Design the rod between a steering servo's horn and a steering arm.

- Each end carries a bought rod end with a female M5 thread, 11 mm deep. Its shank ends 27 mm from the ball's centre, and a 2.5 mm jam nut locks it.
- The ball centres are 184.9 mm apart with the wheels straight. Fitters set the exact length at assembly.
- The stalled servo pushes or pulls with up to 240 N, at full lock. It stalls at 5.9 N·m, and its horn is 40 mm long. A knock on a wheel can load the rod more, until the servo's gears give way.
- Dry, dusty indoor floors; the rod lies open under the deck.
- One per robot, 500 a year.

Buckling decides the thickness, because the servo pushes as often as it pulls. A plain 5 mm stainless rod, 184.9 mm between ball centres, buckles at π² x 193,000 x 30.7 / 184.9² = 1.7 kN. That is seven times the 240 N of the stalled servo, so nothing thicker is needed. A knock that hard would put 68 N·m on the servo with the wheels straight, and 42 N·m at full lock, where the horn's lever is down to 24.5 mm. Even that is seven times its stall, and its gears give way long before.

At 5 mm the rod is already the size of its M5 threads. It is cut from 304 rod and threaded at both ends, with no turning down, and needs no coating.

The length is 147 mm. Each end then sits 8 mm deep in its rod end, and 3 mm of thread is left beyond it for setting the steering. A 0.5 mm chamfer at each end starts the thread.

The part in FreeCAD (millimetres):

```python
"""Drag rod."""

import math

import FreeCAD as App
import Part
from FreeCAD import Vector

KINGPIN_X = 163
LEAD_IN = 0.5


def turned(point, angle, centre=(0, 0)):
    """A point turned about the origin, then moved to centre."""
    c, s = math.cos(math.radians(angle)), math.sin(math.radians(angle))
    return centre[0] + point[0] * c - point[1] * s, centre[1] + point[0] * s + point[1] * c


ARM_DRAG_EYE = turned((0, 80), 12)  # for the drag link
EYE_REACH = 27
EYE_THREAD = 8
ROD_D = 5
HORN_L = 40
HORN_SET = -5  # degrees when running straight: the horn then swings about 55 each way, short of dead centre
SERVO_AT = (-35, 116)
DRAG_EYE = (KINGPIN_X + ARM_DRAG_EYE[0], ARM_DRAG_EYE[1])
HORN_EYE = turned((0, -HORN_L), HORN_SET, SERVO_AT)
DRAG_SPAN = math.dist(DRAG_EYE, HORN_EYE)
DRAG_ROD_L = round(DRAG_SPAN - 2 * (EYE_REACH - EYE_THREAD))

rod = Part.makeCylinder(ROD_D / 2, DRAG_ROD_L, Vector(0, 0, -DRAG_ROD_L / 2))  # M5 at both ends
rod = rod.makeChamfer(LEAD_IN, [e for e in rod.Edges if isinstance(e.Curve, Part.Circle)])

result = rod
Part.show(result)
```
